This is the innermost of three concentric shafts in a robot's forearm; it drives the tool's rotation. Distances run forward from the motors' mounting face.

- Rear: a ball bearing of 20 mm bore at 23 to 35 mm, then a gear wheel of 20 mm bore at 35 to 57 mm, driven by a 6 × 6 × 20 mm key. Both must be held endways.
- Middle: it runs inside a hollow shaft of 24 mm bore, from 59.5 to 968 mm, which turns at another speed.
- Front: it plugs into a splined hub, module 0.8, 22 teeth, 20° pressure angle, whose face at 972.5 mm stops it. The spline may reach 1,022 mm. The wrist is slid on and off along the axis.
- Peak torque 57 N·m, reversing; up to 2,400 rpm.
- 800 a year.

A bar this long and thin is limited by whirling. At 21 mm, held only at its ends 974 mm apart, it would whirl near 2,700 rpm, too close to 2,400. The 24 mm bore leaves no room for a much thicker bar. So I cut two grooves, 10 mm wide and 20 mm across, at about 480 and 900 mm, for guide rings that steady it in the hollow shaft.

It is turned from straightened 42CrMo4 bar. The rear seat is ground to 20 mm and has the keyseat, a circlip groove at 57 mm in front of the wheel, and an M8 thread in its end for a washer that holds the bearing and wheel.

At the front a hobbed spline, 34 mm long, slides into the hub, and the shoulder at 972 mm faces the hub with 0.5 mm of play. The hob runs out in a 15 mm relief. That is the weakest section: 16 × 57,000 / (π × 15³) = 86 MPa in torsion, which the steel bears.

The part in build123d (millimetres):

```python
"""Twist shaft."""

import math
from typing import NamedTuple
from build123d import *

X, Y, Z = Vector(1, 0, 0), Vector(0, 1, 0), Vector(0, 0, 1)
ORIGIN = Vector(0, 0, 0)
SNUG = 0.02  # off the keyseat's length and width, so that it grips its key
TIGHT, SLIP = 0.012, 0.02  # a ball bearing has one tight ring, k5 or M6, and one that slips, g6 or H7
DRILL_POINT = 140
PITCH = {3: 0.5, 4: 0.7, 5: 0.8, 6: 1.0, 8: 1.25, 10: 1.5, 12: 1.75, 16: 2.0, 24: 3.0}
TAP_DRILL = {3: 2.5, 4: 3.3, 5: 4.2, 6: 5, 8: 6.8, 10: 8.5, 12: 10.2, 16: 14, 24: 21}


class Holes(NamedTuple):
    """Holes that start at the points and run against `out`. kind: drill, tap or ream; sink: a counterbore's diameter and depth; fine: a fine pitch."""
    points: list
    out: Vector
    d: float
    depth: float
    kind: str = "drill"
    through: bool = False
    sink: tuple = ()
    fine: float = 0
    point: float = DRILL_POINT

    @property
    def pitch(self):
        return self.fine or PITCH[self.d]

    @property
    def core(self):
        return self.d if self.kind != "tap" else self.d - self.fine if self.fine else TAP_DRILL[self.d]

    @property
    def drilled(self):
        return self.depth + 2 * self.pitch if self.kind == "tap" and not self.through else self.depth


class Teeth(NamedTuple):
    """Spur teeth about z, between two heights; a tooth stands on +x."""
    module: float
    count: int
    z0: float
    z1: float

    @property
    def pitch_r(self):
        return self.module * self.count / 2

    @property
    def tip_r(self):
        return self.pitch_r + self.module


class Keyway(NamedTuple):
    """A DIN 6885 key: its width and height, how deep it lies in the shaft, the shaft's diameter."""
    width: float
    height: float
    sunk: float
    shaft: float
    ease: float = 0

    @property
    def slot(self):
        return self.width + self.ease

    @property
    def floor(self):
        return self.shaft / 2 - self.sunk

    @property
    def roof(self):
        return self.floor + self.height + 0.3


class Clip(NamedTuple):
    """A circlip: the bore (DIN 472) or the shaft (DIN 471) that it is for, its groove's diameter, its thickness and its width."""
    bore: float
    groove: float
    thick: float
    wide: float

    @property
    def slot(self):
        return self.thick + 0.15


def frame(at, out):
    """A plane whose z is `out`; its x is the product's x, or y where `out` lies along x."""
    out = Vector(out).normalized()
    return Plane(origin=at, x_dir=Y if abs(out.X) > 0.9 else X - out * out.X, z_dir=out)


def put(at, out=Z, turn=0):
    return frame(at, out).location * Rot(0, 0, turn)


def polar(r, angle):
    return r * math.cos(math.radians(angle)), r * math.sin(math.radians(angle))


def even(count, start=0):
    return tuple(start + 360 * k / count for k in range(count))


def tapped(points, out, size, depth, through=False):
    return Holes(points, out, size, depth, "tap", through)


def corner_arcs(corners):
    """For each corner (u, v) or (u, v, radius): where its rounding starts and ends, and its radius, negative in a right turn."""
    arcs = []
    for a, p, b in zip(corners[-1:] + corners, corners, corners[1:] + corners[:1]):
        r, at = p[2] if len(p) > 2 else 0, Vector(p[:2])
        u, v = (at - Vector(a[:2])).normalized(), (Vector(b[:2]) - at).normalized()
        turn = math.atan2(u.cross(v).Z, u.dot(v))
        reach = r * math.tan(abs(turn) / 2)
        arcs.append((at - u * reach, at + v * reach, math.copysign(r, turn)))
    return arcs


def outline(corners):
    """A face inside rounded corners."""
    arcs = corner_arcs(corners)
    with BuildSketch() as sketch:
        with BuildLine():
            for (_, last, _), (start, end, r) in zip(arcs[-1:] + arcs, arcs):
                Line(last, start)
                if r:
                    RadiusArc(start, end, -r)
        make_face()
    face = sketch.sketch.face()
    return face if face.normal_at().Z > 0 else -face


def turned(profile, at=ORIGIN, out=Z, mode=Mode.ADD):
    """Revolves a profile of (radius, height) about `out`."""
    plane = frame(at, out)
    return revolve(plane * (Plane.XZ * outline(profile)), Axis(plane.origin, plane.z_dir), mode=mode)


def tube(outer, inner, z0, z1):
    return [(inner / 2, z0), (outer / 2, z0), (outer / 2, z1), (inner / 2, z1)]


def stepped(outer, inner, lead=0.5):
    """A turned profile from (diameter, from, to) steps outside and inside, with a lead-in at every outside corner."""
    raw = [(d / 2, z) for d, z0, z1 in outer for z in (z0, z1)]
    raw += [(d / 2, z) for d, z0, z1 in reversed(inner) for z in (z1, z0)] if inner else [(0, outer[-1][2]), (0, outer[0][1])]
    points = []
    for a, p, b in zip(raw[-1:] + raw, raw, raw[1:] + raw[:1]):
        u, v = Vector(p) - Vector(a), Vector(b) - Vector(p)
        if lead and p[0] and u.cross(v).Z > 0 and min(u.length, v.length) > 2.5 * lead:
            points += [(round(q.X, 3), round(q.Y, 3)) for q in (Vector(p) - u.normalized() * lead, Vector(p) + v.normalized() * lead)]
        elif u.cross(v).Z < 0 and min(u.length, v.length) < 0.45:  # a tiny step is a taper
            points.append(tuple(Vector(p) + (v.normalized() if u.length < v.length else -u.normalized()))[:2])
        else:
            points.append(p)
    return points


def drill(*groups):
    """Cuts groups of holes; threads are plain, at the major diameter."""
    for h in groups:
        mouth = [(h.sink[0] / 2, 0), (h.sink[0] / 2, -h.sink[1]), (h.d / 2, -h.sink[1])] if h.sink else [(h.d / 2, 0)]
        foot = [(h.core / 2, -h.depth), (h.core / 2, -h.drilled)] if h.drilled > h.depth else []
        point = 0 if h.through else h.core / 2 / math.tan(math.radians(h.point / 2))
        with BuildPart() as tool:
            turned([(0, 0), *mouth, (h.d / 2, -h.depth), *foot, (0, -h.drilled - point)])
        add([put(p, h.out) * tool.part for p in h.points], mode=Mode.SUBTRACT)


SHAFT_SEAL = (55, 68, 8)
SHAFT_KEYS = {"twist": Keyway(6, 6, 3.5, 20), "bend": Keyway(10, 6, 3.7, 35), "roll": Keyway(10, 6, 3.7, 50)}
SHAFT_STOCK = {"twist": (21, 0), "bend": (36, 24), "roll": (56, 39)}
SHAFT_SPANS = {"twist": (23.5, 61, 972), "bend": (59.5, 103, 924), "roll": (101, 146, 794)}  # start, end of the rear seat, front shoulder
SPLINES = {"twist": Teeth(0.8, 22, 986, 1020), "bend": Teeth(1, 32, 938, 968), "roll": Teeth(1, 47, 812, 842)}  # they enter the wrist one after the other: twist, roll, bend
SHAFT_KEY_AT = {"twist": 46, "bend": 71, "roll": 117}
SHAFT_CLIPS = {"twist": (Clip(20, 19, 1.2, 2.6), 57), "bend": (Clip(35, 33, 1.5, 3.9), 98)}  # with the height of the face that bears
SEAL_TRACKS = (160, 776)  # on the roll shaft: the rear one's end and the front one's start
GUIDE_RING, GUIDE_RINGS = (20, 24, 9.7), (480, 900)
KEY_LENGTH = 20
BACKLASH = 0.08


def involute_half(module, count, r):
    """Half the angle of a tooth at radius r, for a pressure angle of 20 degrees."""
    inv = lambda a: math.tan(a) - a
    base = module * count / 2 * math.cos(math.radians(20))
    return (math.pi / 2 - BACKLASH / module) / count + inv(math.radians(20)) - inv(math.acos(min(base / r, 1)))


def cut_teeth(t):
    """Cuts the gaps of spur teeth, with the root that a hob leaves."""
    tip, depth = 0.38 * t.module, 0.87 * t.module
    offset = math.pi * t.module / 4 + BACKLASH / 2 - depth * math.tan(math.radians(20)) - tip / math.cos(math.radians(20))
    flank = []
    for lean in map(math.radians, (0, 25, 50, 70)):
        along, up = depth * math.tan(lean) + tip * math.sin(lean), t.pitch_r - depth - tip * math.cos(lean)
        flank.append((math.hypot(along, up), math.atan2(along, up) - (depth * math.tan(lean) - offset) / t.pitch_r))
    flank += [(r, math.pi / t.count - involute_half(t.module, t.count, r)) for r in (t.pitch_r + t.module * k for k in (-0.4, 0, 0.6, 1.2))]
    with BuildSketch(Plane.XY.offset(t.z0)) as gap:
        with BuildLine():
            left, right = (Spline([polar(r, s * math.degrees(a)) for r, a in flank]) for s in (1, -1))
            Line(left @ 0, right @ 0)
            Line(left @ 1, right @ 1)
        make_face()
    with BuildPart() as cutter:
        extrude(gap.sketch, t.z1 - t.z0, dir=Z)
    add([Rot(0, 0, a) * cutter.part for a in even(t.count, 180 / t.count)], mode=Mode.SUBTRACT)


def keyseat(key, at):
    """P9: it grips its key."""
    with BuildSketch(Plane.YZ.offset(key.floor)) as slot:
        with Locations((0, at)):
            SlotOverall(KEY_LENGTH - SNUG, key.width - SNUG, rotation=90)
    extrude(slot.sketch, key.height, dir=X, mode=Mode.SUBTRACT)


SHAFT_SEATS = {name: key.shaft + (-SLIP if name == "bend" else TIGHT) for name, key in SHAFT_KEYS.items()}
TWIST_SHAFT_HOLE = tapped([Z * SHAFT_SPANS["twist"][0]], -Z, 8, 16)


def shaft_profile(name):
    """The rear seat is ground and pressed into its wheel; the spline at the front slides into the wrist. The roll shaft has two seal tracks."""
    (start, rear, front), (stock, hollow), t = SHAFT_SPANS[name], SHAFT_STOCK[name], SPLINES[name]
    middle = [(SHAFT_SEAL[0], rear, SEAL_TRACKS[0]), (stock, *SEAL_TRACKS), (SHAFT_SEAL[0], SEAL_TRACKS[1], front)] if name == "roll" else [(stock, rear, front)]
    return stepped([(SHAFT_SEATS[name], start, rear), *middle, (2 * t.tip_r, front, t.z1)], [(hollow, start, t.z1)] if hollow else [], 0.5 if hollow else 0.3)


def shaft_grooves(name):
    """(diameter, from, to) of the relief where the hob runs out, and of the circlip's groove."""
    t = SPLINES[name]
    return [(math.floor(2 * t.pitch_r - 2.6 * t.module), SHAFT_SPANS[name][2], t.z0), *((c.groove, at, at + c.slot) for key, (c, at) in SHAFT_CLIPS.items() if key == name)]


GUIDE_GROOVES = [(GUIDE_RING[0], at - 0.15, at + GUIDE_RING[2] + 0.15) for at in GUIDE_RINGS]
name = "twist"
grooves = GUIDE_GROOVES
holes = [TWIST_SHAFT_HOLE]

with BuildPart() as shaft:
    turned(shaft_profile(name))
    for groove in [*shaft_grooves(name), *grooves]:
        turned(tube(SHAFT_STOCK[name][0] + 2, *groove), mode=Mode.SUBTRACT)
    cut_teeth(SPLINES[name])
    keyseat(SHAFT_KEYS[name], SHAFT_KEY_AT[name])
    drill(*holes)

result = shaft.part
```
